24,000 a year: that is how many of these small screws the rollers of our mecanum wheels need, one for each end of a roller's pin.

The pin is 3.98 mm thick and 45.3 mm long, with an M2.5 thread 6 mm deep in each end. The first 0.8 mm of that depth is counterbored to 2.6 mm, for the run-out of the screw's thread. It sits centred between two tabs, 1.5 mm thick, whose inner faces are 47 mm apart and whose holes are 5.1 mm. The screw has to fill the tab's hole, seat on the pin's end and stop the bearing's inner ring, which has a 4 mm bore. Both screws are tightened against each other by hand from outside the tabs.

Each end may see 41 N across and 42 N along the pin. Heads sit near the wheel's rim, so keep them low. Use is indoors, with constant reversals.

A standard M2.5 screw would rattle in a 5.1 mm hole, so this one has a 5 mm collar under its head. The collar spans the tab and the gap behind it: 1.5 + (47 − 45.3) / 2 = 2.35 mm. It stands 0.5 mm proud of the pin all round, 0.36 mm at its tapered end, and that ring takes the bearing's thrust.

At this number, heading from 23MnB4 wire beats turning each screw from bar. The shank is extruded, then collar, head and socket are upset, and the thread is rolled. Hardening to class 10.9 and blackening follow.

The head is 6.2 mm across and only 1.3 mm high. Its 2 mm hex socket is 1.8 mm deep and so runs into the collar. The 5 mm shank stays clear of the bottom of the pin's thread.

The 42 N puts 42 / 3.4 = 12 MPa into the thread. The 41 N across does more: it acts at the middle of the tab, 1.6 mm from the pin's end and, past the counterbore, 1.6 + 0.8 = 2.4 mm from the first thread that grips. It bends the shank there with 41 × 2.4 / 0.88 = 112 MPa, if the collar's seat gives no help. Together that is 124 MPa, and class 10.9 yields at 900 MPa. Thread lock guards against the reversals.

CAD program (CadQuery, mm):

```python
"""Roller screw. Its collar stands in the tab, seats on the axle's end and takes the inner ring's thrust. The two of an axle are tightened against each other, with thread lock."""

from math import cos, radians
import cadquery as cq

ROLLER_L = 45
TAB_GAP, ROLLER_FLOAT = 47, 0.3  # the roller's end float, between the collars of its screws
AXLE_L = ROLLER_L + ROLLER_FLOAT
PLATE_T = 1.5
ROLLER_HEAD, ROLLER_KEY = (6.2, 1.3), (2, 1.8)  # across, and high or deep
COLLAR_D = 5
COLLAR_L = (TAB_GAP - AXLE_L) / 2 + PLATE_T
ROLLER_SHANK = 5


def roller_screw_outline(shank_d):
    head, high, collar, r, tip = ROLLER_HEAD[0] / 2, ROLLER_HEAD[1], COLLAR_D / 2, shank_d / 2, -COLLAR_L - ROLLER_SHANK
    return [(0, tip), (1, tip), (r, tip + 0.3), (r, -COLLAR_L), (collar - 0.15, -COLLAR_L), (collar, 0.4 - COLLAR_L), (collar, 0), (head, 0), (head, high - 0.7), (head - 1.1, high), (0, high)]


screw = (
    cq.Workplane("XZ")
    .polyline(roller_screw_outline(2.5))
    .close()
    .revolve(360, (0, 0, 0), (0, 1, 0))
    .faces(">Z")
    .workplane()
    .polygon(6, ROLLER_KEY[0] / cos(radians(30)))
    .cutBlind(-ROLLER_KEY[1])
)

result = screw
```
